Base of a table-top box for small parts; 100,000 a year, cheap. Datum: plan centre, x along, y toward the hinge, z up from the table; mm.

- Twenty loose plates, 1.2 thick, 54 high, 52.3 wide (52.0 at foot), stand across four rows at 54.5 pitch, at x = 0, ±57.5, ±115. They lift out by hand. Pips 0.31 proud sit 20 up, near both side edges.
- Lid skirt, 348.6 x 221.6 inside and 1.4 thick, lands at z = 50; lid ceiling at 57.1.
- Hinge pins, 3 diameter, at y = 114.2, z = 42, centred on x = ±85. They are free to grip within 4.5 of centre and from 14.5 to 21.5 each side.
- Latch lips, 14 wide, at x = ±85, pull upward at z = 34.2 over their middle 8. A barb 0.9 high hooks behind y = -112.5; the flap's inner face is at -114.1.
- Contents: 25 N, visible from outside.
- In a stack it carries up to 58 N on its ledge, or stands on a lid that rises 1.5 toward its middle.

The contents must show and the hinge must snap, so I mould the tray in clear polypropylene, with 1.5 mm floor and outer walls. Three fixed long walls separate the rows and cut the floor's span to 54.5 mm.

Rib pairs 3 mm proud form the slots. Draft of 0.5° opens them from 1.4 mm at the floor to 2.3 mm at the rim; the plates' pips take up the slack.

The walls are widest at z = 50, where a 2.2 mm ledge receives the skirt and the mould parts. At hinges and latches the ledge is broken, and strips of wall drafted upward let the core reach down, so no slides are needed.

Two cradles go under and behind each pin and a hook goes over it, in the free lengths. Each reaches 0.5 mm past the pin's centre, which traps it. The catch bars stand 3.8 mm out, with a bead below for lip and barb. A 1.5 mm foot bead clears the rising lid underneath.

CAD program (CadQuery, mm):

```python
"""Tray."""

import cadquery as cq
from math import radians, tan

COLUMNS, ROWS = 6, 4
PITCH_X, PITCH_Y = 57.5, 54.5
WEB_YS = [(i - ROWS / 2) * PITCH_Y for i in range(1, ROWS)]
FITTING_XS = (-85, 85)  # hinges and latches
DRAFT = 0.5  # deep faces, in polished steel
LUG_DRAFT = 3  # lugs, where one mould half passes the other
SLOPE = tan(radians(DRAFT))
PLAY = 0.3  # running and sliding fits
ROOT = 0.5  # how far a lug reaches into its wall
DIMPLE_D, DRILL_POINT = 2.8, 118  # where the sprue is drilled off, in the middle of floor and lid
WALL = 1.5
WEB_T = 1  # the three long walls, at their tops
TRAY_L = COLUMNS * PITCH_X - WEB_T + 2 * WALL
TRAY_W = ROWS * PITCH_Y - WEB_T + 2 * WALL
CORNER_R = 8
FLOOR_R = 0.7
RIM_R = 0.7  # leads the skirt over the rim
RIM_Z, LEDGE_Z = 57, 50
FOOT_H = 1.5  # the foot bead; in a stack it stands round the crown of the lid below
FLOOR_Z = FOOT_H + WALL
DEPTH = RIM_Z - FLOOR_Z
SPREAD = 2 * DEPTH * SLOPE  # what draft adds to a wall at its root
LEDGE_W, LEDGE_T = 2.2, 1.2
RIB_T, RIB_OUT = 0.8, 3  # slot ribs, at their tops
PAD_OUT = 0.3  # strips of wall over catches and claws
TRAY_GATE = cq.Plane(origin=(0, 0, FOOT_H), xDir=(1, 0, 0), normal=(0, 0, -1))
DIVIDER_T = 1.2
SLOT_PLAY = 0.2  # at the floor
SLOT_W = DIVIDER_T + SLOT_PLAY + SPREAD  # at the rim
LID_W = TRAY_W + 2 * LEDGE_W
PIN_D, PIN_L, PIN_OUT = 3, 54, 2
HINGE_Y, HINGE_Z = LID_W / 2 + PIN_OUT, 42
PIN_DROP = LEDGE_Z - HINGE_Z
BORE_R = (PIN_D + PLAY) / 2
CLAW_T, BROW_R, KNEE_R = 2, 1.5, 3
CLAW_R = BORE_R + CLAW_T
CLAW_PAST = 0.5  # cradles and hook reach so far past the pin's centre; it snaps in between them from above and behind
CRADLE_X, CRADLE_W, HOOK_W, HINGE_PAD_W = 18, 6, 8, 46
GUSSET_T, GUSSET_H = 1.2, 5.5
CATCH_W, CATCH_Z, CATCH_OUT, CATCH_T = 14, 37, 3.8, 1.6
BEAD_W, BEAD_H, BEAD_LEAD, LEAD_ANGLE = 1.3, 1.2, 0.9, 30  # under the catch
CATCH_PAD_W, LEDGE_GAP = 20, 28
HOLD_ANGLE = 55


def outline(inset, z):
    """The tray's plan at height z, so far inside its widest line."""
    return (
        cq.Workplane("XY", origin=(0, 0, z))
        .rect(TRAY_L - 2 * CORNER_R, TRAY_W - 2 * CORNER_R)
        .offset2D(CORNER_R - inset)
    )


def lug(side_view, width, lean=LUG_DRAFT, rounds=()):
    """A prism of (y, z) corners, so wide at z = 0; its sides lean outward going up. Rounds are (corner, radius)."""
    reach = max(abs(v) for corner in side_view for v in corner) + 1
    heights = (min(z for _, z in side_view) - 1, max(z for _, z in side_view) + 1)
    edge = [(width / 2 + z * tan(radians(lean)), z) for z in heights]
    prism = (
        cq.Workplane("YZ", origin=(-width - reach, 0, 0))
        .polyline(side_view)
        .close()
        .extrude(2 * (width + reach))
    )
    for corner, radius in rounds:
        prism = prism.edges(cq.selectors.NearestToPointSelector((0, *corner))).fillet(radius)
    front = (
        cq.Workplane("XZ", origin=(0, reach, 0))
        .polyline([*edge, *[(-x, z) for x, z in reversed(edge)]])
        .close()
        .extrude(2 * reach)
    )
    return prism.intersect(front)


def dimple():
    """A gate's dimple in a face that looks up at z = 0."""
    depth = DIMPLE_D / 2 / tan(radians(DRILL_POINT / 2))
    return cq.Solid.makeCone(DIMPLE_D / 2, 0, depth, cq.Vector(0, 0, 0), cq.Vector(0, 0, -1))


def pad(face_y, height, width):
    """A strip of wall from a lug up to the ledge, drafted toward the rim; it looks toward +y."""
    face = face_y + PAD_OUT
    return lug([(face_y - ROOT, 0), (face + height * SLOPE, 0), (face, height), (face_y - ROOT, height)], width)


def claws():
    """The tray's half of a hinge: two cradles under and behind the pin, which take the pull of the lid laid back, and a hook over it."""
    wall_y = TRAY_W / 2 - HINGE_Y
    root, knee, brow = wall_y - ROOT, (CLAW_R, -CLAW_R), (CLAW_PAST, CLAW_R)
    hook = [(root, 0), (CLAW_PAST, 0), brow, (root, CLAW_R)]
    cradle = [(root, 0), (CLAW_R, 0), knee, (-BORE_R - ROOT, -CLAW_R), (root, -GUSSET_H - ROOT)]
    nose = [(BORE_R, 0), (BORE_R, CLAW_PAST), (CLAW_R - CLAW_PAST, CLAW_PAST), (CLAW_R, 0)]
    gusset = [(root, 0), (-BORE_R - PLAY, 0), (wall_y + ROOT, -GUSSET_H), (root, -GUSSET_H)]
    hinge = pad(wall_y, PIN_DROP, HINGE_PAD_W).union(lug(hook, HOOK_W, -LUG_DRAFT, [(brow, BROW_R)]))
    for side in (-1, 1):
        cradle_at = (side * CRADLE_X, 0, 0)
        gusset_at = (side * (HOOK_W - GUSSET_T) / 2, 0, 0)
        hinge = (
            hinge.union(lug(cradle, CRADLE_W, LUG_DRAFT, [(knee, KNEE_R)]).translate(cradle_at))
            .union(lug(nose, CRADLE_W, -LUG_DRAFT).translate(cradle_at))
            .union(lug(gusset, GUSSET_T, DRAFT).translate(gusset_at))
        )
    return hinge.cut(cq.Workplane("YZ", origin=(-PIN_L / 2, 0, 0)).circle(BORE_R).extrude(PIN_L))


def catch():
    """A bar with a bead under its edge; it stands on the wall at y = 0 and looks toward +y."""
    heel, low = CATCH_OUT - BEAD_W, -CATCH_T - BEAD_H
    bead = [(CATCH_OUT, low + BEAD_LEAD * tan(radians(LEAD_ANGLE))), (CATCH_OUT - BEAD_LEAD, low), (heel, low), (heel - BEAD_H / tan(radians(HOLD_ANGLE)), -CATCH_T)]
    bar = lug([(-ROOT, 0), (CATCH_OUT, 0), *bead, (-ROOT, -CATCH_T)], CATCH_W)
    return pad(0, LEDGE_Z - CATCH_Z, CATCH_PAD_W).union(bar)


# a pair of ribs makes each slot
rib_xs = [
    (i - COLUMNS / 2) * PITCH_X + side * (SLOT_W + RIB_T) / 2
    for i in range(1, COLUMNS)
    for side in (-1, 1)
]
rib_ys = [(i - ROWS / 2) * PITCH_Y for i in range(ROWS + 1)]
ribs = (
    cq.Workplane("XY", origin=(0, 0, FLOOR_Z))
    .pushPoints([(x, y) for x in rib_xs for y in rib_ys])
    .rect(RIB_T + SPREAD, WEB_T + 2 * RIB_OUT + SPREAD)
    .extrude(DEPTH, taper=DRAFT)
)

# long walls
web_root = WEB_T + SPREAD
web = (
    cq.Workplane("YZ", origin=(-TRAY_L / 2, 0, 0))
    .polyline([(-web_root / 2, FLOOR_Z), (web_root / 2, FLOOR_Z), (WEB_T / 2, RIM_Z), (-WEB_T / 2, RIM_Z)])
    .close()
    .extrude(TRAY_L)
)


def is_rounded(edge):
    """Edges round the floor of each row, and the upright ones at the ends of the long walls."""
    centre = edge.Center()
    on_floor = centre.z < FLOOR_Z + 1
    at_web = centre.z < RIM_Z - 1 and abs(centre.y) < WEB_YS[-1] + WALL
    return on_floor or at_web


rows = outline(WALL, RIM_Z).extrude(-DEPTH, taper=DRAFT)
for y in WEB_YS:
    rows = rows.cut(web.translate((0, y, 0)))
rows = rows.edges().filter(is_rounded).fillet(FLOOR_R).cut(ribs)

tray = outline(0, LEDGE_Z).extrude(-LEDGE_Z, taper=DRAFT).faces("<Z").edges().fillet(FLOOR_R)
rim = outline(0, LEDGE_Z).extrude(RIM_Z - LEDGE_Z, taper=DRAFT).faces(">Z").edges().fillet(RIM_R)

# ledge, broken at latches and hinges
ledge = outline(-LEDGE_W, LEDGE_Z).extrude(-LEDGE_T)
for y, gap in ((-LID_W / 2, LEDGE_GAP), (LID_W / 2, PIN_L + LEDGE_W)):
    gaps = (
        cq.Workplane("XY", origin=(0, 0, LEDGE_Z))
        .pushPoints([(x, y) for x in FITTING_XS])
        .rect(gap, 2 * (LEDGE_W + ROOT))
        .extrude(-LEDGE_T)
    )
    ledge = ledge.cut(gaps)

tray = tray.union(rim).union(ledge)
tray = tray.cut(outline(WALL + LEDGE_Z * SLOPE, 0).extrude(FOOT_H, taper=LUG_DRAFT))  # leaves the foot bead
tray = tray.cut(cq.Workplane(obj=dimple().moved(TRAY_GATE.location)))
for x in FITTING_XS:
    tray = tray.union(claws().translate((x, HINGE_Y, HINGE_Z)))
    tray = tray.union(catch().rotate((0, 0, 0), (0, 0, 1), 180).translate((x, -TRAY_W / 2, CATCH_Z)))

result = tray.cut(rows)
```
